- Closes the filling mouth of a 30-litre spray tank on a drone.
- Datum: the neck's flat face. A plastic ring stands on it, 18 mm high.
- The ring has an external trapezoidal thread: 164 mm over the crests, 159 mm at the root, 6 mm pitch, 15° flanks, crests 2 mm wide, two turns.
- A 4 mm foam gasket, 166 mm outside and 150 mm inside, seals on the ring's top. It should be squeezed by about 30%, which takes some 4 N m of turning.
- Opened many times a day, by hand, in wet gloves.
- Up to 8 litres of air a minute must get in while spraying, through a bought umbrella valve with a 4 mm stem and a 22 mm lip. No liquid may get out.
- Pesticides, fertiliser, sun.
- 1,500 a year.

Farm chemicals and a large, light shape suggest polypropylene, injection moulded with a general wall of 2.4 mm. Plain polypropylene turns brittle in the sun, so the grade must be a UV-stabilised black one.

Wet gloves set the outside. The cap is 208 mm across, well beyond its thread, with six hollow lugs standing 14 mm up. Two hands at that radius need only about 20 N each for 4 N m.

A moulded internal thread would need an unscrewing core. Instead the skirt is moulded plain and the thread is cut on a lathe, which suits 1,500 a year. The stock for it makes the skirt 5.3 mm thick at the rim and 6.1 mm at the roof as moulded, over twice the general wall. That cools slowly and can leave voids just where the groove is cut. A gate in the middle would feed it through the 2.4 mm roof, which freezes first and shuts off the holding pressure, so three gates must stand right above the skirt, between the lugs. The first mouldings must be sawn through, and the holding pressure and time set until the skirt is sound. The cut runs between a plain guide at the rim and a relief under the roof, so the tool starts and stops in free space. Play of 0.5 mm on the radius and about 0.8 mm between the flanks lets it turn with grit in it.

The roof lies 20.8 mm above the neck's face. Over the 18 mm ring that leaves 2.8 mm for the gasket, the 30% squeeze asked for. Four 3 mm holes round the valve's stem give 28 mm²; 8 l/min passes them at under 5 m/s.

The part in build123d (millimetres):

```python
"""Filler cap."""

from functools import cache
from math import radians, tan
from build123d import *

CAP_D, NECK_RING_H, CAP_LUGS = 208, 18, 6
CAP_THREAD, CAP_PITCH, THREAD_DEPTH, THREAD_FLANK, THREAD_PLAY = 164, 6, 2.5, 15, 0.5  # trapezoidal; the play is added to the radius and once to the groove's width
VENT_STEM, VENT_HOLES = 4, [(6.5, 0), (0, 6.5), (-6.5, 0), (0, -6.5)]  # 28 mm2 let 8 litres of air a minute in
SUB = Mode.SUBTRACT


def slope(angle):
    return tan(radians(angle))


def rod(start, end, d, end_d=None):
    """A cylinder, or a cone, between two points."""
    way = Vector(end) - Vector(start)
    base = Plane(start, z_dir=way)
    return Solid.make_cone(d / 2, end_d / 2, way.length, base) if end_d else Solid.make_cylinder(d / 2, way.length, base)


def post(x, y, z0, z1, d, draft=0):
    """An upright cylinder that narrows from z0 to z1 by the draft."""
    return rod((x, y, z0), (x, y, z1), d, d - 2 * abs(z1 - z0) * slope(draft) if draft else None)


def rectangle(x0, x1, y0, y1, r=0):
    return [(x0, y0, r), (x1, y0, r), (x1, y1, r), (x0, y1, r)]


def outline(corners):
    """A face from corners (x, y) or (x, y, radius)."""
    if sum(a[0] * b[1] - a[1] * b[0] for a, b in zip(corners, [*corners[1:], corners[0]])) < 0:
        corners = corners[::-1]
    face = Face(Wire.make_polygon([c[:2] for c in corners]))
    for x, y, r in (c for c in corners if len(c) > 2 and c[2]):
        face = face.fillet_2d(r, [face.vertices().sort_by_distance((x, y, 0))[0]])
    return face


def prism(corners, z0, z1, draft=0, on=Plane.XY):
    """An outline drawn at z0 and extruded to z1, narrowing by the draft."""
    face, way = outline(corners), Vector(0, 0, abs(z1 - z0))
    solid = Solid.extrude_taper(face, way, draft) if draft else Solid.extrude(face, way)
    return on.location * Pos(0, 0, z0) * (solid if z1 > z0 else solid.mirror(Plane.XY))


def spun(profile):
    """A profile (radius, z) revolved about Z."""
    return Solid.revolve(Plane.XZ.location * outline(profile), 360, Axis.Z)


THREAD_ROOT, THREAD_Z = CAP_THREAD / 2 - THREAD_DEPTH, (5, 14)  # the cap's thread lies between a guide at its rim and a relief under its roof


def thread_ridge(r0, r1, width, z0, turns):
    """Turns of a trapezoid that narrows from r0 to r1, where it has the width; its middle starts on +X at z0."""
    foot = width / 2 + abs(r1 - r0) * slope(THREAD_FLANK)
    section = Plane.XZ.location * outline([(r0, -foot), (r1, -width / 2), (r1, width / 2), (r0, foot)])
    turn = Solid.sweep(section, Edge.make_helix(CAP_PITCH, CAP_PITCH, r0), is_frenet=True)
    return [Pos(0, 0, z0 + k * CAP_PITCH) * turn for k in range(turns)]


THREAD_CREST, THREAD_START = 2, 4
CAP_BORE, GROOVE_ROOT, CAP_RELIEF = THREAD_ROOT + THREAD_PLAY, CAP_THREAD / 2 + THREAD_PLAY, CAP_THREAD / 2 + THREAD_PLAY + 0.3
GASKET, CAP_WALL, CAP_EDGE = (2 * CAP_RELIEF + 0.4, 150, 4), 2.4, 2  # closed-cell foam, pushed in behind the thread: about 100 N and 4 N m squeeze it
CAP_ROOF = NECK_RING_H + 0.7 * GASKET[2]
CAP_TOP, CAP_SKIRT, LUG_RISE = CAP_ROOF + CAP_WALL, CAP_RELIEF + 2.3, 14
CAP_DOME = [(73, 0), (70, 3), (62, 3.2), (59, 6.5), (0, 7.5)]  # two steps


def cap_lugs(inner, inset=0):
    outer = CAP_D / 2 - 2 - inset
    lug = prism([(inner, inset - 13), (outer, inset - 17), (outer, 17 - inset), (inner, 13 - inset)], 11, CAP_TOP + LUG_RISE - inset, 7)
    return [Rot(0, 0, 360 * k / CAP_LUGS) * lug for k in range(CAP_LUGS)]


def cap_rooms():
    """The groove in the rim, the hollows of the lugs and the room inside the skirt, as moulded."""
    r, skirt, bore = CAP_D / 2 - CAP_WALL, CAP_SKIRT, CAP_BORE - 0.2
    return [spun([(skirt, CAP_EDGE), (r, CAP_EDGE), (r - 0.2, 12.4), (skirt + 2.4, CAP_ROOF), (skirt + 0.5, CAP_ROOF)]), *cap_lugs(skirt + 0.4, CAP_WALL),
            spun([(0, CAP_EDGE), (bore, CAP_EDGE), (bore - 0.3, CAP_ROOF), *((max(0, x - 1), CAP_ROOF + z) for x, z in CAP_DOME)])]


@cache
def cap_moulding():
    """A skirt inside a ribbed rim."""
    r, top, skirt = CAP_D / 2, CAP_TOP, CAP_SKIRT
    with BuildPart() as cap:
        add(spun([(0, CAP_EDGE), (r, CAP_EDGE), (r - 0.3, 14, 2), (skirt + 3, top), *((x, top + z) for x, z in CAP_DOME)]))
        add(cap_lugs(skirt - 3.5))
        rib = prism(rectangle(55, skirt + 2, -1.2, 1.2), top - 0.5, top + LUG_RISE, 1.5) & prism([(50, 0), (r, 0), (r, top + LUG_RISE - 0.5), (skirt, top + LUG_RISE - 0.5), (50, top + 5)], -2, 2, on=Plane.XZ)
        add([Rot(0, 0, 360 * k / CAP_LUGS) * rib for k in range(CAP_LUGS)])
        add(cap_rooms(), mode=SUB)
        add([post(x, y, CAP_ROOF, top + LUG_RISE, d) for x, y, d in ((0, 0, VENT_STEM), *((x, y, 3) for x, y in VENT_HOLES))], mode=SUB)
    return cap.part


GROOVE_TIP = THREAD_CREST + THREAD_PLAY
GROOVE_START = THREAD_START - THREAD_PLAY / 2 - THREAD_PLAY * slope(THREAD_FLANK) + 0.02  # as drawn, the cap rests on the upper side of the ring's thread; once tightened, the gasket lifts it against the lower side

low, high = THREAD_Z
with BuildPart() as cap:
    add(cap_moulding())
    add(spun([(0, CAP_EDGE), (CAP_RELIEF, CAP_EDGE), (CAP_RELIEF, low - 1), (CAP_BORE, low), (CAP_BORE, high), (CAP_RELIEF, high), (CAP_RELIEF, CAP_ROOF), (0, CAP_ROOF)]), mode=SUB)
    for turn in thread_ridge(CAP_BORE - 0.5, GROOVE_ROOT, GROOVE_TIP, GROOVE_START - CAP_PITCH / 2, 3):
        add(turn.rotate(Axis.Z, 180), mode=SUB)

result = cap.part
```
